We need a plate between the robot's tool flange and the post of our welding tool. Zero is the flange's face and axis, with the tool hanging below.

The flange is ISO 9409-1-50-4-M6: a 31.5 mm recess 6 mm deep, four M6 threads on a 50 mm circle, and a 6 mm dowel hole at 25 mm radius. The threads lie 45° either side of the dowel's direction. The post's upper end is 20 by 66 mm, its long side square to the dowel's direction, with two M6 threads 44 mm apart along its middle.

The tool weighs about 3 kg and pushes with 120 N sideways along the post's long side, 146 mm below the flange. Customers swap tools, so plate and post must come off the flange as one. Damp hall, 400 a year.

The plate and post have to leave together, so the post's screws go in from the flange side and the flange's screws from below. Both sets have their heads sunk 7 mm into a 12 mm plate, which leaves 5 mm under each head. The post is narrow enough to leave the lower heads free for a key.

The plate is an 84 mm disc in 6061-T6, turned in one piece with its spigot and then drilled from both sides; the alloy stands the damp bare. The spigot is 31.43 mm across, with 0.07 mm of play, so that the dowel can set the angle without a fight. At 5 mm high it stays 1 mm off the recess's floor. The counterbores for the post's screws start 16.5 mm from the axis, just clear of it.

The push makes about 16 N m at the post's joint, which loads the worse screw with some 300 N.

The part in CadQuery (millimetres):

```python
"""Tool adapter."""

import cadquery as cq

CLEARANCE = 6.6  # M6
COUNTERBORE = 11
LEAD_IN = 0.5

# ISO 9409-1-50-4-M6
TOOL_FLANGE_RECESS = 31.5
TOOL_FLANGE_PIN = 6
TOOL_FLANGE_PIN_AT = (25, 0)

ADAPTER_D = 84
ADAPTER_THICK = 12
ADAPTER_SPIGOT = 5
ADAPTER_PLAY = 0.07  # an e8 spigot, which leaves the dowel room

ADAPTER_BOLTS_CIRCLE = 50
ADAPTER_BOLTS_GRIP = 5
POST_BOLTS_SPOTS = [(0, -22), (0, 22)]
POST_BOLTS_GRIP = 5

r = ADAPTER_D / 2
spigot_r = (TOOL_FLANGE_RECESS - ADAPTER_PLAY) / 2

adapter = (
    cq.Workplane("XZ")
    .polyline([
        (0, -ADAPTER_THICK),
        (r - LEAD_IN, -ADAPTER_THICK),
        (r, -ADAPTER_THICK + LEAD_IN),
        (r, -LEAD_IN),
        (r - LEAD_IN, 0),
        (spigot_r, 0),
        (spigot_r, ADAPTER_SPIGOT - LEAD_IN),
        (spigot_r - LEAD_IN, ADAPTER_SPIGOT),
        (0, ADAPTER_SPIGOT),
    ])
    .close()
    .revolve(360, (0, 0), (0, 1))
)

# Adapter bolts, with their heads below
adapter = (
    adapter.faces("<Z")
    .workplane(origin=(0, 0, -ADAPTER_THICK))
    .polarArray(ADAPTER_BOLTS_CIRCLE / 2, 45, 360, 4)
    .cboreHole(CLEARANCE, COUNTERBORE, ADAPTER_THICK - ADAPTER_BOLTS_GRIP)
)

# Post bolts, with their heads above, and the dowel hole
adapter = (
    adapter.copyWorkplane(cq.Workplane("XY"))
    .pushPoints(POST_BOLTS_SPOTS)
    .cboreHole(CLEARANCE, COUNTERBORE, ADAPTER_THICK - POST_BOLTS_GRIP)
    .copyWorkplane(cq.Workplane("XY"))
    .pushPoints([TOOL_FLANGE_PIN_AT])
    .hole(TOOL_FLANGE_PIN)
)

result = adapter
```
